Two pleated bellows cover the lift of a palletizer, above and below its carriage. This part guides one side of both, so that the pleats don't sag or blow out.

- Bottom: a steel flange with an M5 thread, 12 mm deep.
- Top: a plate with a 5.5 mm hole, its upper face 2,369 mm above the flange; an M5 nut, 4.7 mm high, sits on it.
- Eyelets in the pleats: 6 mm. The carriage passes with 8 mm holes.
- Motion: eyelets slide along it at up to 600 mm/s, in abrasive dust and without oil.
- It must stand taut.
- 120 a year.

The eyelets must slide on a dry, smooth surface for the whole height, so I use 5 mm bright bar in stainless 304. It needs no coating that dust could wear off, and no machining between its ends.

It is 2,387 mm long: 10 mm screwed into the flange, 2,369 mm to the top face, and 8 mm above it for the nut. The upper end has 20 mm of M5 thread, so 12 mm of it lie below the nut's seat for drawing the rod tight. The lower end has only 10 mm, all of it in the flange: with 20 mm there too, 10 mm of thread would stand above the flange, and the lowest eyelets would rub on them when the carriage comes down. So the rod goes in with its short thread down. The model below draws both threads as plain 5 mm bar.

A pull of 500 N stretches it by 500 x 2,369 / (193,000 x 19.6) = 0.3 mm, less than half a turn of the nut. That puts about 35 MPa on the thread's section.

The model, in OpenSCAD:

```openscad
// Bellows rod, upright: z = 0 is its lower end, 10 mm below the flange's upper face.

$fn = 96;

FOOT_T = 16;
BEAM_H = 140;
BASE_T = 25;
BASE_SEAT = 2;
BASE_TOP = FOOT_T + BEAM_H + BASE_T - BASE_SEAT;
SLEW_RV_LOW = 66;
RING_FLOOR = 30;
RING_PILOT = 4;
SLEW_Z = BASE_TOP + RING_FLOOR - RING_PILOT;
DRUM_H = 99;
DRUM_Z = SLEW_Z + SLEW_RV_LOW + 1;
FLANGE_T = 25;
FLANGE_Z = DRUM_Z + DRUM_H;
TUBE_TOP = 2745;
TUBE_Z = FLANGE_Z + FLANGE_T;
HEAD_T = 20;
HEAD_TOP = TUBE_TOP + HEAD_T;
STAY_D = 5;
STAY_IN = 10;
STAY_L = HEAD_TOP - TUBE_Z + STAY_IN + 8;

// M5 threads, drawn plain: the lowest 10 mm, which the flange hides, and the top 20 mm
cylinder(d = STAY_D, h = STAY_L);
```
